Two identical pieces form the rotor of a 200-step motor, one on each side of a ring magnet, turned half a tooth against each other. Each passes the magnet's flux to the stator's teeth, and the drive steps the rotor by a quarter of a tooth pitch.

The stator's bore is 35 mm, its teeth are 0.85 wide at 7.2° pitch, and the radial gap must be 0.07. The magnet is 33.4 across and is glued to the piece's end face. The shaft's seat is 10.515 and must hold 1.26 Nm without a key. Measured from the shaft's collar, where the piece stops, a fixed hub stands 13.25 away, and the rotor may shift 0.4 towards it.

With the current off, the magnetic drag should stay below 60 mNm; teeth as narrow as the stator's would take it to about 120. Flux in the teeth pulsates as they pass the poles. At two a motor, that makes 200,000 a year.

A quarter pitch per step and 200 steps a turn mean 50 teeth. The flux in them pulsates, so I stack 25 sheets of 0.5 mm M400-50A, stamped and interlocked in the die. One shape serves both ends; a fixture sets the half-tooth offset when the cores are pressed on.

The outside is ground to 34.86 mm for the 0.07 mm gap. The tooth gaps are 1.22 mm wide and 0.7 mm deep, which leaves teeth of 0.97 mm, or 0.44 of the pitch. That is wider than the stator's teeth, to keep the unpowered drag low. The gaps' floors lie at 33.46 mm, just outside the magnet, so its whole face is covered.

The bore is ground to 10.5 mm and sits 0.015 mm tight on the shaft; the press fit alone carries the torque. At 12.5 mm long, the core stays 0.75 mm off the hub, or 0.35 mm when the rotor has shifted. Oil keeps the bare steel from rusting; the face that meets the magnet is degreased before gluing.

The model, in build123d:

```python
"""Rotor core. One pole of the magnet; stock is what grinding takes from teeth and bore."""

from build123d import *

BORE, AIR_GAP = 35, 0.07
TEETH, ROTOR_TOOTH_GAP, ROTOR_TOOTH_H = 50, 1.22, 0.7  # a tooth is 0.44 of the pitch, which keeps the detent weak
ROTOR_D = BORE - 2 * AIR_GAP
CORE_L, CORE_BORE = 12.5, 10.5
stock = 0

with BuildPart() as p:
    with BuildSketch():
        Circle(ROTOR_D / 2 + stock)
        Circle(CORE_BORE / 2 - stock, mode=Mode.SUBTRACT)
        with PolarLocations(ROTOR_D / 2, TEETH):
            SlotOverall(2 * ROTOR_TOOTH_H, ROTOR_TOOTH_GAP, mode=Mode.SUBTRACT)
    extrude(amount=CORE_L)

result = p.part
```
